Please design the corner leg of a welded machine base; we need 1,200 a year. Heights are from the floor. The leg stands on a foot plate whose top is at 33 mm and ends under a cap at 527. Both will be cut to your outline. A levelling foot screws up through an M16 hole in the middle of the foot plate, and its stud ends at 60. Two tubes run along the base from its rear face, 50 mm wide, at heights 80 to 150 and 450 to 530. Two more, also 50 mm wide and at the same heights, run across the base from its inner face. All tubes lie flush with the base's outer faces. The machine may weigh 600 kg and carries 150 kg. On a bad floor it may rock on two legs, so count on 3.7 kN straight down on one. Indoor workshop, dry and dusty. Everything is painted as one frame.

A straight post with four tubes welded to it needs flat faces and a square cut, so it is sawn from rectangular S235 tube, 494 mm long.

The section is 50 x 80 x 3. The 50 mm side matches the tubes that run along the base, so both of their faces come flush. The 80 mm side takes the cross tubes, which cover 50 of it and leave 30 mm for the weld on the inner edge.

Strength does not set the wall: 3.7 kN on about 730 mm² is 5.1 MPa. Three millimetres gives the welds enough metal. The leg has no holes: every joint is a weld, and the M16 hole in the foot plate lets the hot air out while the ends are welded shut. The levelling foot therefore goes in only after welding. The leg is painted with the frame.

CAD program (build123d, mm):

```python
"""Leg, about its middle, which is 280 mm above the floor; x runs across the base, y along it and z up."""

from collections import namedtuple
from build123d import *

TUBE_W, TUBE_H, LOWER_H = 50, 80, 70
TUBE_WALL = 3
LOWER_Z, BAY_H = 80, 300
BAY_Z = LOWER_Z + LOWER_H + BAY_H / 2
FRAME_TOP = BAY_Z + BAY_H / 2 + TUBE_H
PAD_H, JAM_H, FOOT_T, CAP_T = 5, 8, 20, 3  # leveller's pad and lock nut, foot plate and tube caps
LEG_Z = PAD_H + JAM_H + FOOT_T
LEG_L = FRAME_TOP - CAP_T - LEG_Z
PITCH = {3: 0.5, 4: 0.7, 5: 0.8, 6: 1, 8: 1.25, 10: 1.5, 12: 1, 16: 2}  # M12 is a fine thread
CORE = {3: 2.5, 4: 3.3, 5: 4.2, 6: 5, 8: 6.8, 10: 8.5, 12: 11, 16: 14}
CLEAR = {3: 3.4, 4: 4.5, 5: 5.5, 6: 6.6, 8: 9, 10: 11}
COUNTERBORE = {3: 6, 4: 8, 5: 9.5, 6: 11, 8: 14.5, 10: 17.5}
Section = namedtuple("Section", "axis w h wall length")


def drill(holes):
    """Cuts a list of holes from the part that is being built."""
    cutters = []
    for kind, at, along, d, depth, through, sink in holes:
        steps = [(d, 0), (d, depth)]
        if kind == "tapped" and not through:
            steps += [(CORE[d], depth), (CORE[d], depth + 3 * PITCH[d])]
        elif kind == "counterbored":
            steps = [(COUNTERBORE[d], 0), (COUNTERBORE[d], sink), (CLEAR[d], sink), (CLEAR[d], depth)]
        elif kind == "countersunk":
            steps = [(2.24 * d, 0), (CLEAR[d], 1.12 * d - CLEAR[d] / 2), (CLEAR[d], depth)]
        outline = Wire.make_polygon([(0, 0, 0), *[(w / 2, 0, z) for w, z in steps], (0, 0, steps[-1][1])])
        cutters.append(Plane(at, z_dir=along) * Solid.revolve(Face(outline), 360, Axis.Z))
    add(cutters, mode=Mode.SUBTRACT)


LEG = Section("Z", TUBE_W, TUBE_H, TUBE_WALL, LEG_L)
section = LEG
holes = ()

with BuildPart() as piece:
    with BuildSketch({"X": Plane.YZ, "Y": Plane.ZX, "Z": Plane.XY}[section.axis]):
        RectangleRounded(section.w, section.h, section.wall + 1)
        RectangleRounded(section.w - 2 * section.wall, section.h - 2 * section.wall, 1, mode=Mode.SUBTRACT)
    extrude(amount=section.length / 2, both=True)
    if holes:
        drill(holes)

result = piece.part
```
